Each foam roller of a pool-cleaning robot is built on a polypropylene tube, 60 mm outside and 54 mm inside, whose two ends need hubs: 80,000 a year. From the tube's end, the robot's frame stands 3 mm outward, and an axle with a straight hexagon 13 mm across flats, slit 3 mm wide through two opposite corners, enters from there and has two spring catches that snap out 13.65 mm inside the tube. A jammed roller puts up to 4.8 N m through the hexagon, and the tube must fill with water quickly as the robot sinks and drain when it is lifted out.

Polypropylene welds to the tube, so there is no screw or glue in the water. A flange 2.5 mm thick covers the tube's end and leaves 0.5 mm to the frame; a skirt behind it fits the bore and centres the hub.

The central boss is 16 mm long overall. That puts its inner end 13.5 mm inside the tube, just short of the axle's catches, which hook behind it. The hub's hexagon is parallel, 13.1 mm across flats over all 16 mm, so the axle's four whole corners bear over this whole length. The torque presses on them with 3 × 4,800 / (4 × 3.75² × 16) = 16 MPa, which polypropylene bears for a short jam. With 0.6° of draft the hexagon would open to 13.4 mm at the flange, and the axle would bear first at the inner end alone. To stay under polypropylene's yield of about 30 MPa, 16 × 16 / 30 = 8.5 mm must bear, and the inner end would have to give way by 8.5 × tan 0.6° = 0.09 mm before that much did. Polypropylene comes off a polished core of that length without draft.

The flange carries the torque from boss to skirt. It is sheared hardest round the 20 mm boss, with 4,800 / (2π × 10² × 2.5) = 3.1 MPa, which is little for polypropylene; between its holes it has 2π × 19.8 − 6 × 9 = 70 mm left, which is sheared with 4,800 / (19.8 × 70 × 2.5) = 1.4 MPa. Six ribs 1.8 mm thick brace the boss without a thick section that would sink. Between them, six 9 mm holes let air out and water in. They open onto the frame's wall, so the 0.5 mm gap at the flange's rim sets the flow: π × 60 × 0.5 = 94 mm² at each end, a quarter of the holes' 382 mm². If half of both gaps takes water in under some 20 mm of head, about 35 cm³ enters each second, and the 280 mm long tube's 640 cm³ fill in about 20 s. Both ends take the same hub, so one mould serves them.

The part in build123d (millimetres):

```python
"""Roller hub. Ends the roller's core, and lets its air out and the water in.
Z points outward from the flange's outer face; the tube's end lies at z = -2.5."""

import math
from build123d import *

WALL, DRAFT, LEAST_DRAFT = 2.5, 1, 0.6
CORE_D = 60
CORE_WALL = 3
ROLLER_HEX = 13


def outline(points, inset=0.0):
    """A closed sketch through corners (u, v) or (u, v, radius), moved inward by inset."""
    area = sum(a[0] * b[1] - b[0] * a[1] for a, b in zip(points, [*points[1:], points[0]]))
    points = list(points if area > 0 else points[::-1])
    spots, corners = [Vector(p[0], p[1]) for p in points], []
    for k, p in enumerate(points):
        come, go = (spots[k] - spots[k - 1]).normalized(), (spots[(k + 1) % len(spots)] - spots[k]).normalized()
        turn = math.atan2(come.cross(go).Z, come.dot(go))
        inward = Vector(-come.Y - go.Y, come.X + go.X).normalized()
        tip = spots[k] + inward * (inset / math.cos(turn / 2))
        if len(p) > 2 and p[2]:
            r = max(p[2] - math.copysign(1, turn) * inset, 0.3)
            leg = r * abs(math.tan(turn / 2))
            corners.append((tip - come * leg, tip + inward * math.copysign(r / math.cos(turn / 2) - r, turn), tip + go * leg))
        else:
            corners.append((tip,))
    edges = []
    for corner, following in zip(corners, [*corners[1:], corners[0]]):
        if len(corner) > 1:
            edges.append(Edge.make_three_point_arc(*corner))
        edges.append(Edge.make_line(corner[-1], following[0]))
    return Face(Wire(edges))


def rect(u0, u1, v0, v1, r=0):
    return [(u0, v0, r), (u1, v0, r), (u1, v1, r), (u0, v1, r)]


def polar(r, degrees, about=(0, 0)):
    return about[0] + r * math.cos(math.radians(degrees)), about[1] + r * math.sin(math.radians(degrees))


def hexagon(flats):
    return [polar(flats / math.sqrt(3), 60 * k) for k in range(6)]


def slope(degrees):
    return math.tan(math.radians(degrees))


def prism(points, start, end, draft=0.0, inset=0.0, on=Plane.XY):
    """The outline extruded from level start to level end of a plane; it narrows on the way by the draft."""
    first = on.offset(start) * outline(points, inset)
    if not draft:
        return Solid.extrude(first, on.z_dir * (end - start))
    last = on.offset(end) * outline(points, inset + abs(end - start) * slope(draft))
    return Solid.make_loft([first.outer_wire(), last.outer_wire()], ruled=True)


def peg(at, d, start, end, draft=0.0, on=Plane.XY):
    """A round boss or hole, d across at start; it narrows toward end by the draft."""
    foot = Plane(on.from_local_coords((at[0], at[1], start)), x_dir=on.x_dir, z_dir=on.z_dir * math.copysign(1, end - start))
    high = abs(end - start)
    return Solid.make_cone(d / 2, d / 2 - high * slope(draft), high, foot) if draft else Solid.make_cylinder(d / 2, high, foot)


def turned(profile, inset=0.0, angle=360):
    """A profile of (radius, height) corners, revolved about Z."""
    return Solid.revolve(Plane.XZ * outline(profile, inset), angle, Axis.Z)


def around(shape, count, first=0.0):
    return [shape.rotate(Axis.Z, first + 360 * k / count) for k in range(count)]


HUB_LONG = 16

seat = CORE_D / 2 - CORE_WALL
with BuildPart() as hub:
    add(turned([(0, 0), (CORE_D / 2, 0), (CORE_D / 2, -WALL), (seat, -WALL), (seat - 0.15, -13), (seat - 0.8, -14), (seat - 2.1, -14), (seat - 2.3, -WALL), (0, -WALL)]))
    add(peg((0, 0), 20, -1, -HUB_LONG, DRAFT))
    add(around(prism(rect(9, seat - 1, -0.9, 0.9), -1, -12, LEAST_DRAFT), 6))
    # The hexagon is parallel, so that the axle bears over the boss's whole length
    add([prism(hexagon(ROLLER_HEX + 0.1), -HUB_LONG, 0), *around(peg((seat - 7.2, 0), 9, 0, -WALL), 6, 30)], mode=Mode.SUBTRACT)

result = hub.part
```
